- Carries one foot of a roof-top sensor arch down to the steel frame, so that the thin plastic roof bears no load.
- Datum: middle of the arch foot, at the roof's underside. The roof is flat for 146 mm to each side.
- Above: arch foot with M6 threads 72 mm left and right and, at one of the two feet, a 20 mm cable way at datum.
- Below: a cross tube under a ceiling sheet whose top is 163 mm down. M6 screws come up through it 150 mm left and right.
- Only the screws' heads can be reached, from below.
- Load: half of a 10 kg arch, and 150 N sideways when someone leans on it.
- Dry but warm; 240 a year.

The stand has to bridge 163 mm with its screws wider apart below than above. One strip does it, folded like a hat: 3 mm S235, 50 mm wide, with legs at 120 mm either side and feet turned outward to 175.

The feet carry M6 clinch nuts at 150, because nobody can hold a nut above the ceiling. The arch's screws go up through 6.6 mm holes in the crown, and the open middle leaves room for the tool. A 20 mm hole at the centre lets the cable down.

Sideways the legs bend. 150 N over 163 mm puts about 6 N m on each end, and a 50 x 3 strip has 75 mm³, so it sees 81 MPa. Fore and aft the strip stands on its 50 mm edge and is far stiffer. It is powder coated.

The part in FreeCAD (millimetres):

```python
"""Arch stand. x runs across the vehicle and z up from the ground; the datum is at x = y = 0, z = 1484."""

import FreeCAD as App
import Part
from FreeCAD import Vector

WALL = 3
ROOF_Z = 1487
ARCH_BOLT_X = 72
CAGE_TOP = 1320
STAND_T, STAND_SCREW_X = 3, 150
CEILING_T = 1
CLINCH_HOLE = {4: 5.4, 5: 6.4, 6: 8.7}
Z = Vector(0, 0, 1)


def bore(piece, diameter, starts, way, depth):
    """Holes in the piece."""
    return piece.cut([Part.makeCylinder(diameter / 2, depth, start, way) for start in starts])


def edges_at(piece, points):
    """The edges with their middles at the points."""
    return [e for e in piece.Edges if any(e.CenterOfMass.distanceToPoint(p) < 0.01 for p in points)]


foot, crown = CAGE_TOP + CEILING_T + STAND_T / 2, ROOF_Z - WALL - STAND_T / 2
width = 50
half = STAND_T / 2

# Corners of the folded strip's outline, on the inside and the outside of each bend
inside = [Vector(x, 0, foot + half) for x in (-120 - half, 120 + half)]
inside += [Vector(x, 0, crown - half) for x in (-120 + half, 120 - half)]
outside = [Vector(x, 0, foot - half) for x in (-120 + half, 120 - half)]
outside += [Vector(x, 0, crown + half) for x in (-120 - half, 120 + half)]

outline = Part.makePolygon([
    Vector(-175, 0, foot + half), inside[0], outside[2], outside[3], inside[1], Vector(175, 0, foot + half),
    Vector(175, 0, foot - half), outside[1], inside[3], inside[2], outside[0], Vector(-175, 0, foot - half),
    Vector(-175, 0, foot + half),
])
outline.translate(Vector(0, -width / 2, 0))
stand = Part.Face(outline).extrude(Vector(0, width, 0))
stand = stand.makeFillet(STAND_T, edges_at(stand, inside))
stand = stand.makeFillet(2 * STAND_T, edges_at(stand, outside))

stand = bore(stand, 6.6, [Vector(x, 0, ROOF_Z) for x in (-ARCH_BOLT_X, ARCH_BOLT_X)], -Z, 10)
stand = bore(stand, 20, [Vector(0, 0, ROOF_Z)], -Z, 10)
stand = bore(stand, CLINCH_HOLE[6], [Vector(x, 0, CAGE_TOP) for x in (-STAND_SCREW_X, STAND_SCREW_X)], Z, 10)

result = stand
Part.show(result)
```
